This plate hangs a steered drive wheel in a truck's frame. Datum: steering axis, x right, y rearward; heights from the ring gear's top face.

- Four posts, tapped M12, tops at 29: (±187.5, −10), (±206, −105).
- Slewing bearing below: 240 outside, top at 31, twelve M8 screws from beneath on a 217 circle. A 168 flange turns through its middle.
- Steering reducer on top, at (−145.6, −105.8): flange 90 square, pilot 80, four M6 on a 100 circle, shaft 48 long. Its pinion must mesh with the ring gear, 20 thick, at 180 centres.
- 16 mm stop pegs at radius 130, 12° forward of the x axis on both sides; M12 sensor at (0, 130); 36 mm cable hole at (142, −125).

Room: wall at y = 160, cover at −170, battery from x = 224 behind y = −45, lift plates at x = ±168 to ±207 behind y = 25. The wheel pushes up with 6.2 kN; braking adds 1.1 kN m. 200 a year.

The gears will only run well if the bearing and the reducer sit exactly 180 apart. So the plate is screwed on, never welded, and both seats are milled in one set-up: a recess of 240.15, 2 deep, for the bearing and the 80 pilot for the reducer.

It is laser cut from 20 mm S355. The outline wraps the posts and the reducer, and a disc of 148 radius carries bearing and pegs, 12 short of the wall.

The reducer's shaft is short. From the plate's top face it would end 1 mm above the gear. A pocket 12 deep and 92 square lowers the flange, so that the shaft ends 11 below the gear's top, and leaves a floor of 8 for the M6 threads.

The middle is open to 180, which gives the turning flange 6 all round. The post holes are 13.5, wide enough to take up the posts' scatter.

CAD program (build123d, mm):

```python
"""Drive plate, about the steering axis; z = 0 is its underside, 29 above the ring gear's top face."""

from functools import cache
from math import acos, atan2, cos, degrees, hypot, radians, sin
from build123d import *

GROMMET_D = 36
FORK_W = 175
FORKS_OVER = 550
FORK_X = (FORKS_OVER - FORK_W) / 2
LEAD = 0.5
STEER_Y = 175
MODULE = 3
GEAR_TEETH = 100
PINION_TEETH = 20
SLEW_D = 240
OUTER_HOLES = (217, 12)
PLATE_T, SEAT_D, SEAT_DEPTH, PLATE_BORE = 20, SLEW_D + 0.15, 2, 180
PINION_ANGLE = 216
REDUCER_W = 90
REDUCER_PILOT = 80
REDUCER_PCD = 100
POCKET_W, POCKET_R, POCKET_DEPTH = REDUCER_W + 2, 8.5, 12
PEG_D = 16
PEG_R = 130
PEG_ANGLE = 102
POSTS, FRONT_HOLE = [(FORK_X, 165), (206, 70)], (142, 50)  # the right pair of posts; the cable hole; here y counts from the truck's front, and the steering axis is at STEER_Y
UP = (0, 0, 1)
SIDES = (-1, 1)
LOW = (Align.CENTER, Align.CENTER, Align.MIN)


def polar(r, angle, about=(0, 0)):
    return about[0] + r * cos(radians(angle)), about[1] + r * sin(radians(angle))


def ring(pcd, count, start=0, about=(0, 0)):
    return [polar(pcd / 2, start + 360 * k / count, about) for k in range(count)]


def spot(point, way=UP, across=None):
    """A place whose z axis points along way."""
    return Location(Plane(point, x_dir=across, z_dir=way))


def drill(points, way, d, depth, point=False):
    """Holes that enter at the points and go along way; point leaves the drill's cone."""
    with Locations([spot(p, way) for p in points]):
        Cylinder(d / 2, depth, align=LOW, mode=Mode.SUBTRACT)
        if point:
            with Locations((0, 0, depth)):
                Cone(d / 2, 0, 0.3 * d, align=LOW, mode=Mode.SUBTRACT)


def boss(points, way, d, length):
    with Locations([spot(p, way) for p in points]):
        Cylinder(d / 2, length, align=LOW)


def outline(*corners):
    """A sketch through corners (u, v), or (u, v, radius)."""
    with BuildSketch() as sketch:
        Polygon(*[c[:2] for c in corners], align=None)
        for u, v, r in [c for c in corners if len(c) > 2 and c[2]]:
            fillet(sketch.vertices().sort_by_distance((u, v, 0))[0], r)
    return sketch.sketch


def oblong(us, vs, r=0):
    return outline((us[0], vs[0], r), (us[1], vs[0], r), (us[1], vs[1], r), (us[0], vs[1], r))


def lobes(*circles):
    """The outline that a band takes round circles (u, v, radius), listed anticlockwise."""
    normals = [degrees(atan2(b[1] - a[1], b[0] - a[0]) - acos((a[2] - b[2]) / hypot(b[0] - a[0], b[1] - a[1]))) for a, b in zip(circles, circles[1:] + circles[:1])]
    with BuildSketch() as sketch:
        with BuildLine():
            for k, (here, there) in enumerate(zip(circles, circles[1:] + circles[:1])):
                CenterArc(here[:2], here[2], normals[k - 1], (normals[k] - normals[k - 1]) % 360)
                Line(polar(here[2], normals[k], here), polar(there[2], normals[k], there))
        make_face()
    return sketch.sketch


def along_z(sketch, z0, z1, mode=Mode.ADD):
    """Extrudes a sketch in (x, y)."""
    extrude(Plane.XY.offset(z0) * sketch, z1 - z0, dir=UP, mode=mode)


def turned(*profile, mode=Mode.ADD):
    """Revolves a profile of (diameter, z) about z."""
    revolve(Plane.XZ * outline(*[(p[0] / 2, *p[1:]) for p in profile]), Axis.Z, mode=mode)


PINION_XY = polar(MODULE * (GEAR_TEETH + PINION_TEETH) / 2, PINION_ANGLE)
REDUCER_HOLES = ring(REDUCER_PCD, 4, 45, PINION_XY)
ALL_POSTS = [(s * x, y) for x, y in POSTS for s in SIDES]


def reducer_pocket(width):
    return oblong(*[(middle - width / 2, middle + width / 2) for middle in PINION_XY], POCKET_R)


@cache
def make_drive_plate():
    """The slewing ring's seat and the reducer's pilot are milled in one set-up, which fixes the gears' backlash."""
    (rear_x, rear_y), (front_x, front_y) = [(x, y - STEER_Y) for x, y in POSTS]
    (corner_x, corner_y), floor = REDUCER_HOLES[2], PLATE_T - POCKET_DEPTH
    with BuildPart() as part:
        along_z(lobes((rear_x, rear_y, 25), (-rear_x, rear_y, 25), (-front_x, front_y, 22), (corner_x, corner_y, 16), (-corner_x, corner_y, 16), (front_x, front_y, 20)), 0, PLATE_T)
        boss([(0, 0, 0)], UP, 2 * (PEG_R + PEG_D + 2), PLATE_T)
        turned((0, 0), (SEAT_D + 2 * LEAD, 0), (SEAT_D, LEAD), (SEAT_D, SEAT_DEPTH), (0, SEAT_DEPTH), mode=Mode.SUBTRACT)
        along_z(reducer_pocket(POCKET_W), floor, PLATE_T, Mode.SUBTRACT)  # brings the reducer's shaft down to the gear
        with Locations((*PINION_XY, floor - LEAD)):
            Cone(REDUCER_PILOT / 2, REDUCER_PILOT / 2 + LEAD, LEAD, align=LOW, mode=Mode.SUBTRACT)
        for d, places in ((PLATE_BORE, [(0, 0)]), (REDUCER_PILOT, [PINION_XY]), (13.5, [(x, y - STEER_Y) for x, y in ALL_POSTS]), (8, ring(*OUTER_HOLES)), (6, REDUCER_HOLES),
                          (PEG_D, [polar(PEG_R, 90 + s * PEG_ANGLE) for s in SIDES]), (12, [(0, PEG_R)]), (GROMMET_D, [(FRONT_HOLE[0], FRONT_HOLE[1] - STEER_Y)])):
            drill([(x, y, 0) for x, y in places], UP, d, PLATE_T)
    return part.part


result = make_drive_plate()
```
